Three rollers on a turning carrier press this ring forward to lock a turret, and release it by 6 mm when they move 45 degrees either way: it goes back 5.5 mm and they come forward 0.5 mm. Lengths count rearward from its front face. The rollers, 30 mm in diameter and 15 wide, run at 46 mm radius and stand on it at 30 mm when locked, with 25.5 kN in all; there they must put no torque on the carrier. Released, springs keep about 1.2 kN on it. Three 10 mm pins of the carrier at 29 mm radius, midway between the rollers, reach forward to 18 mm, and to 12 mm when released; after 45 degrees either way they must drive the ring. A 13.9 mm square plunger enters to 62 mm radius at any of eight stations, centred at 9.5 to 15 mm. Three 14 x 40 mm pins at 43 mm radius, evenly spaced with one in line with a station, must project 20 mm in front. The shaft is 40 mm and the room 142 mm. It runs in oil; 500 a year.

Each roller brings 8.5 kN on a 15 mm line, about 1,200 MPa of contact pressure, so the track must be hard: 16MnCr5, turned, milled, case-hardened and ground.

The track has three lobes with tops flat for about 9.5 degrees either way, where the rollers exert no torque. Next comes a gentle ramp, 0.9 mm over 19 degrees, where the full force acts: 25.5 kN x 0.059 x 0.046 m = 69 N m. The remaining 5.1 mm drop in 8.5 degrees, steep enough to hold about 40 N m against the 1.2 kN of the springs.

Three arc slots, 10.4 mm wide and 12 mm deep, give the carrier's pins their 45 degrees each way. Eight notches 15 mm wide go in to 56 mm radius. Their 5.5 mm corner radii end at 61.5, so the plunger meets only straight walls. The front pins sit under the lobes, where the ring is thickest.

The model, in CadQuery:

```python
"""Cam ring. The turret is locked while the rollers stand on its three lobes."""

import cadquery as cq
from math import atan, cos, degrees, radians, sin, tan

STATIONS = range(0, 360, 45)
THIRDS = (0, 120, 240)
EDGE = 0.5


def polar(r, angle, about=(0, 0)):
    return about[0] + r * cos(radians(angle)), about[1] + r * sin(radians(angle))


SHAFT_D = 40
SLIDER_D = 136
CAM_T = 23
CAM_L = 30
CAM_R = 46
CAM_W = 16
LIFT = 6
RAMP = [(11, 0, 40), (30, 0.9, 10), (38.5, LIFT, 8)]
FREE_TURN = 45
DOG_R = 29
DOG_SLOT = 10.4
DOG_DEPTH = 12
STOP_W, STOP_R, POCKET_R = 15, 56, 5.5  # the plunger leaves the ring 0.5 degrees either way
BUFFERS = [polar(43, a) for a in THIRDS]
BIG_PIN_D = 14
ROLLER_D = 30
BUFFER_PIN_HOLES = BUFFERS, BIG_PIN_D, 20.5


def outline(corners):
    face = cq.Face.makeFromWires(cq.Wire.makePolygon([cq.Vector(*c[:2]) for c in corners], close=True))
    for x, y, r in (c for c in corners if len(c) == 3):
        corner = min(face.Vertices(), key=lambda v: (v.Center() - cq.Vector(x, y)).Length)
        face = face.fillet2D(r, [corner])
    return face


def drilled(part, mouths, d, depth, point=140):
    """Drill into the underside, upward from z = 0."""
    tip = depth + d / 2 / tan(radians(point / 2))
    drill = (
        cq.Workplane("XZ")
        .polyline([(0, 0), (d / 2, 0), (d / 2, depth), (0, tip)])
        .close()
        .revolve(360, (0, 0), (0, 1))
    )
    for x, y in mouths:
        part = part.cut(drill.translate((x, y, 0)))
    return part


def cam_track(steps=5):
    """The slopes and blends from one lobe to the next, each as points (degrees, drop, slope)."""
    unit = radians(CAM_R)
    ramps = [(a * unit, *rest) for a, *rest in RAMP] + [((120 - a) * unit, *rest) for a, *rest in reversed(RAMP)]
    unrolled = outline([(0, -1), (0, 0), *ramps, (120 * unit, 0), (120 * unit, -1)])
    stretches = sorted((e for e in unrolled.Edges() if e.Center().y > 0.001), key=lambda e: e.Center().x)
    places = [[(e.positionAt(k / steps), e.tangentAt(k / steps)) for k in range(steps + 1)] for e in stretches]
    return [sorted((p.x / unit, p.y, way.y / way.x) for p, way in stretch) for stretch in places]


def contact_line(angle, drop, slope):
    """Both ends of the line on which a roller bears at this point of the track; on a slope it lies beside the roller's pin."""
    roller = ROLLER_D / 2
    pin = cq.Location(
        (0, 0, CAM_L - drop + roller * cos(atan(slope))),
        (0, 0, 1),
        angle + degrees(roller * sin(atan(slope)) / CAM_R),
    )
    ends = []
    for r in (CAM_R - CAM_W / 2 - 2, CAM_R + CAM_W / 2 + 2):
        tilt = cq.Location((0, 0, 0), (1, 0, 0), -degrees(atan(slope * CAM_R / r)))
        ends.append(cq.Vector(*(pin * tilt * cq.Location((r, 0, -roller))).toTuple()[0]))
    return ends


def section(point):
    """The upright cut through the valley above a contact line."""
    inner, outer = contact_line(*point)
    up = cq.Vector(0, 0, LIFT + 2)
    return cq.Wire.makePolygon([inner, outer, outer + up, inner + up], close=True)


valley = cq.Workplane()
for stretch in cam_track():
    valley = valley.union(cq.Solid.makeLoft([section(point) for point in stretch]))

disc = (
    cq.Workplane()
    .circle(SLIDER_D / 2)
    .circle(SHAFT_D / 2)
    .extrude(CAM_T)
    .edges("%CIRCLE")
    .chamfer(EDGE)
)
cam = (
    cq.Workplane(origin=(0, 0, CAM_T))
    .circle(CAM_R + CAM_W / 2)
    .circle(CAM_R - CAM_W / 2)
    .extrude(CAM_L - CAM_T)
    .faces(">Z")
    .edges()
    .chamfer(EDGE)
)
part = disc.union(cam)
for a in THIRDS:
    part = part.cut(valley.rotate((0, 0, 0), (0, 0, 1), a))

# free travel for the dogs, the carrier's pins
for a in THIRDS:
    middle, start, end = a + 60, a + 60 - FREE_TURN, a + 60 + FREE_TURN
    r_in, r_out = DOG_R - DOG_SLOT / 2, DOG_R + DOG_SLOT / 2
    slot = (
        cq.Workplane(origin=(0, 0, CAM_T))
        .moveTo(*polar(r_in, start))
        .threePointArc(polar(r_in, middle), polar(r_in, end))
        .threePointArc(polar(DOG_SLOT / 2, end + 90, polar(DOG_R, end)), polar(r_out, end))
        .threePointArc(polar(r_out, middle), polar(r_out, start))
        .threePointArc(polar(DOG_SLOT / 2, start - 90, polar(DOG_R, start)), polar(r_in, start))
        .close()
        .extrude(-DOG_DEPTH)
    )
    part = part.cut(slot)

# a notch for the plunger at each station
notch = cq.Sketch().rect(30, STOP_W).vertices().fillet(POCKET_R).reset()
notches = cq.Workplane().polarArray(STOP_R + 15, 0, 360, len(STATIONS)).placeSketch(notch).extrude(CAM_T)
part = part.cut(notches)

part = drilled(part, *BUFFER_PIN_HOLES)

result = part
```
